- Turns a crank's swing into the rise and fall of a pallet shuttle's lift strip, driving it both ways.
- Datum: the crank roller's centre with the strip down; y along the cart, z up.
- Roller: 35 mm across, 19 mm wide, on a 15 mm pin. It swings on a 22.5 mm radius through 180°, toward the cart's middle at two of the four places and away from it at the others.
- The strip's underside is at z = 85.5, with 9 mm holes at y = ±32.
- The strip is lowered onto the bare pins; rollers are pushed on afterwards from the side.
- Two 12 mm inductive switches, 67 mm from the centre toward the cart's middle, at z = −20.5 and 45.5, must trip 3 mm before each end of the 45 mm stroke. Their faces stand 9.5 mm from the roller's mid-plane.
- Force: up to 6.8 kN upward.
- Dusty, no regular greasing.
- 1200 a year.

The roller moves 22.5 mm to one side and back while it lifts, so it runs in a level slot. Which side depends on the place, so the slot reaches both ways and one pattern serves all four. The slot is 83.2 mm long and 35.2 mm high, which leaves 1.6 mm at each end and 0.2 mm of play.

With 6.8 kN on a 15 mm thick track, line contact gives about 970 MPa. Mild steel would dent, so I use 450 HB wear plate. It is laser cut with stock left in the slot and on top, and both are then milled.

The 5.8 mm foot under the slot pulls the strip down. A 17 mm gap in it, with chamfered mouth, lets the yoke down over the 15 mm pin. Two M8 threads in the top take the strip's screws.

A tail 27 mm high reaches out past the switches. Its lower edge leaves one and its upper edge covers the other, each 3 mm from the end. The plate's face passes them at 2 mm.

The model, in build123d:

```python
"""Yoke."""

from functools import cache
from build123d import *

PLATE = 8
PITCH = {3: 0.5, 4: 0.7, 6: 1, 8: 1.25, 10: 1.5, 12: 1, 18: 1, 22: 1}  # coarse up to M10, fine from M12
STROKE = 45
BEAM_T = 5
BEAM_TOP = 174
PAD_Z = BEAM_TOP - BEAM_T - PLATE
LIFT_Z = 98
THROW = STROKE / 2
ROLLER_BORE = 15
ROLLER_D = 35
ROLLER_Z = LIFT_Z - THROW
YOKE_T, YOKE_W, YOKE_LIP, YOKE_GAP, YOKE_PLAY, YOKE_SCREW, YOKE_TAP = 15, 104, 6, ROLLER_BORE + 2, 0.2, 32, 15
YOKE_RUN = 2 * THROW + 3
TAIL = (28, 27)
YOKE_TOP, YOKE_FOOT = PAD_Z - ROLLER_Z, -ROLLER_D / 2 - YOKE_LIP
TOP = (Align.CENTER, Align.CENTER, Align.MAX)


def place(origin, z=(0, 0, 1), x=None):
    return Location(Plane(origin, x_dir=x, z_dir=z))


def core_depth(d, depth):
    return depth + 3 * PITCH[d]


def blind_taps(places, d, depth):
    """Tapped holes in the open part, each with its tap drill three pitches deeper."""
    with Locations(*places):
        Hole(d / 2, depth)
        Cylinder((d - PITCH[d]) / 2, core_depth(d, depth), align=TOP, mode=Mode.SUBTRACT)


def yoke_outline():
    with BuildSketch() as outline:
        x, tail = YOKE_W / 2, YOKE_FOOT + TAIL[1]
        Polygon((x, YOKE_FOOT), (x, YOKE_TOP), (-x, YOKE_TOP), (-x, tail), (-x - TAIL[0], tail), (-x - TAIL[0], YOKE_FOOT), align=None)
        fillet(outline.vertices().filter_by_position(Axis.Y, YOKE_FOOT, tail), 5)
        Rectangle(YOKE_GAP, -2 * YOKE_FOOT, align=(Align.CENTER, Align.MAX), mode=Mode.SUBTRACT)
        chamfer(outline.vertices().group_by(Axis.Y)[0].filter_by_position(Axis.X, -YOKE_GAP, YOKE_GAP), 2)
    return outline.sketch


@cache
def make_yoke():
    """The roller runs in its slot, and the gap below lets it down over the bare crank pin; the tail works the two lift switches.

    Drawn flat: x runs along the cart (the brief's y), with the tail toward the cart's middle at -x, and y is up (the brief's z).
    """
    with BuildPart() as yoke:
        with BuildSketch():
            add(yoke_outline())
            with Locations((0, -YOKE_PLAY / 2)):
                SlotCenterToCenter(YOKE_RUN, ROLLER_D + YOKE_PLAY, mode=Mode.SUBTRACT)
        extrude(amount=YOKE_T / 2, both=True)
        blind_taps([place((k * YOKE_SCREW, YOKE_TOP, 0), (0, 1, 0)) for k in (-1, 1)], 8, YOKE_TAP)
    return yoke.part


result = make_yoke()
```
